One pinion opens and closes both fingers of a robot gripper through two opposed racks.

Datum: the drive's front face, z outward.
- Drive output: 35 mm in diameter, at z 1. It has six M3 threads on a 27 mm circle and three 4 mm pins, 3 mm high, on a 23 mm circle.
- Racks: module 1.25, 20°, z 21 to 27, with reference lines 9.125 mm either side of the axis. Each has 0.08 mm taken off its teeth for backlash.
- Nothing may stand above z 27.
- A ring with a 38 mm bore surrounds it up to z 6. A plate with a 23 mm hole follows, up to z 11. Both are fitted over the pinion afterwards.
- Each finger travels 40 mm and squeezes with 60 N. The drive can peak at 7 N m.
- Greased once, for life.

The pinion must pass a 23 mm hole and mesh 9.125 mm from its axis. Fourteen teeth give a pitch radius of 8.75 mm, and a profile shift of 0.3 brings them out to the racks. Without at least 0.18 of shift, 14 teeth would be undercut. The tips measure 20.75 mm and pass the hole.

At 7 N m each rack takes 7 / (2 x 0.00875) = 400 N, which bends a tooth with about 160 MPa. Hardened 42CrMo4 carries that, and the hard flanks resist wear from a lifetime of short strokes.

A 36 mm flange, 3 mm thick, sits on the output; the pins carry torque and six countersunk M3 hold it. The blank is turned in one piece. Its 12 mm neck lies below the tooth roots, so the gear cutter can run out. In torsion the neck sees 21 MPa. The teeth are 7 mm wide and start 1 mm below the racks, so the racks bear over their full thickness.

The part in FreeCAD (millimetres):

```python
"""Pinion."""

import math

import FreeCAD as App
import Part
from FreeCAD import Vector

LEAD = 0.5
CLEAR = {2.2: 2.6, 3: 3.4, 4: 4.5, 5: 5.5}  # clearance holes
SUNK_HEAD = {3: 6.72, 4: 8.96, 5: 11.2}     # ISO 10642
SHORT_DRUM = 45
OUTPUT_PROUD = 1
OUTPUT_PCD = 27
PIN_PCD = 23
PIN_D = 4
GRIP_BACK = 37
GRIP_FACE = GRIP_BACK + SHORT_DRUM
FLANGE_T = 6
BEAM_X = GRIP_FACE + FLANGE_T
BEAM_T = 5
RAIL_X = BEAM_X + BEAM_T
BLOCK_H = 10
CARRIAGE_X = RAIL_X + BLOCK_H
CARRIAGE_T = 6
MODULE, TEETH, SHIFT, BACKLASH = 1.25, 14, 0.3, 0.08  # the backlash is taken off pinion and rack alike
PITCH_R = MODULE * TEETH / 2
DATUM_R = PITCH_R + SHIFT * MODULE
PINION_FLANGE, PINION_SEAT, PINION_NECK, NECK_FILLET, PINION_W = 36, 4, 12, 1, 7
FINGER_X = CARRIAGE_X + CARRIAGE_T


def polar(r, angle, z=0):
    return Vector(r * math.cos(math.radians(angle)), r * math.sin(math.radians(angle)), z)


def circle_of(pcd, count, start=0, z=0):
    return [polar(pcd / 2, start + 360 * k / count, z) for k in range(count)]


def holes(places, d, depth, lead=0):
    """Cutters that go down from the places."""
    tools = []
    for p in places:
        tools.append(Part.makeCylinder(d / 2, depth, p - Vector(0, 0, depth)))
        if lead:
            tools.append(Part.makeCone(d / 2, d / 2 + lead, lead, p - Vector(0, 0, lead)))
    return tools


def sunk_holes(places, size, depth, below=0):
    return holes(places, CLEAR[size], depth, (SUNK_HEAD[size] - CLEAR[size]) / 2 + below)


def pinion_profile():
    """The turned blank, in radius and height over the actuator's face; the neck leaves room for the cutter."""
    top, tip = FINGER_X - GRIP_FACE, DATUM_R + MODULE
    return [(0, OUTPUT_PROUD), (PINION_FLANGE / 2, OUTPUT_PROUD), (PINION_FLANGE / 2, PINION_SEAT), (PINION_NECK / 2, PINION_SEAT), (PINION_NECK / 2, top - PINION_W),
            (tip, top - PINION_W), (tip, top - LEAD), (tip - LEAD, top), (0, top)]


PINION_SCREWS = circle_of(OUTPUT_PCD, 6, z=PINION_SEAT)


def make_pinion():
    """Involute, 20 degrees, on a flange for the actuator's output."""
    pressure = math.radians(20)
    base, tip, root = PITCH_R * math.cos(pressure), DATUM_R + MODULE + 0.1, DATUM_R - 1.25 * MODULE
    thickness = MODULE * (math.pi / 2 + 2 * SHIFT * math.tan(pressure)) - BACKLASH

    def involute(r):
        a = math.acos(min(1, base / r))
        return math.tan(a) - a

    def half(r):
        return 180 / TEETH - math.degrees(thickness / (2 * PITCH_R) + involute(PITCH_R) - involute(r))

    radii = [base + (tip - base) * f for f in (0, 0.15, 0.4, 0.7, 1)]

    def side(k):
        line = Part.LineSegment(polar(root, k * half(base)), polar(base, k * half(base)))
        flank = Part.BSplineCurve()
        flank.interpolate([polar(r, k * half(r)) for r in radii])
        return [line.toShape(), flank.toShape()]

    def arc(r, angle):
        return Part.Arc(polar(r, -angle), Vector(r, 0, 0), polar(r, angle)).toShape()

    edges = side(-1) + [arc(tip, half(tip))] + side(1)[::-1] + [arc(root, half(base))]
    gap = Part.Face(Part.Wire(edges)).extrude(Vector(0, 0, PINION_W))
    gap.translate(Vector(0, 0, FINGER_X - GRIP_FACE - PINION_W))

    points = [Vector(r, 0, z) for r, z in pinion_profile()]
    blank = Part.Face(Part.makePolygon(points + points[:1])).revolve(Vector(0, 0, 0), Vector(0, 0, 1), 360)
    neck = [e for e in blank.Edges
            if isinstance(e.Curve, Part.Circle) and abs(e.Curve.Radius - PINION_NECK / 2) < 1e-6]
    blank = blank.makeFillet(NECK_FILLET, neck)
    # the seam of the turned faces lies in a tooth gap
    blank = blank.rotated(Vector(0, 0, 0), Vector(0, 0, 1), 180 / TEETH)

    gaps = [gap.rotated(Vector(0, 0, 0), Vector(0, 0, 1), (180 + 360 * k) / TEETH) for k in range(TEETH)]
    p = blank.cut(gaps)
    p = p.cut(sunk_holes(PINION_SCREWS, 3, PINION_SEAT - OUTPUT_PROUD))
    return p.cut(holes(circle_of(PIN_PCD, 3, 30, PINION_SEAT), PIN_D + 0.1, PINION_SEAT - OUTPUT_PROUD))


result = make_pinion()
Part.show(result)
```
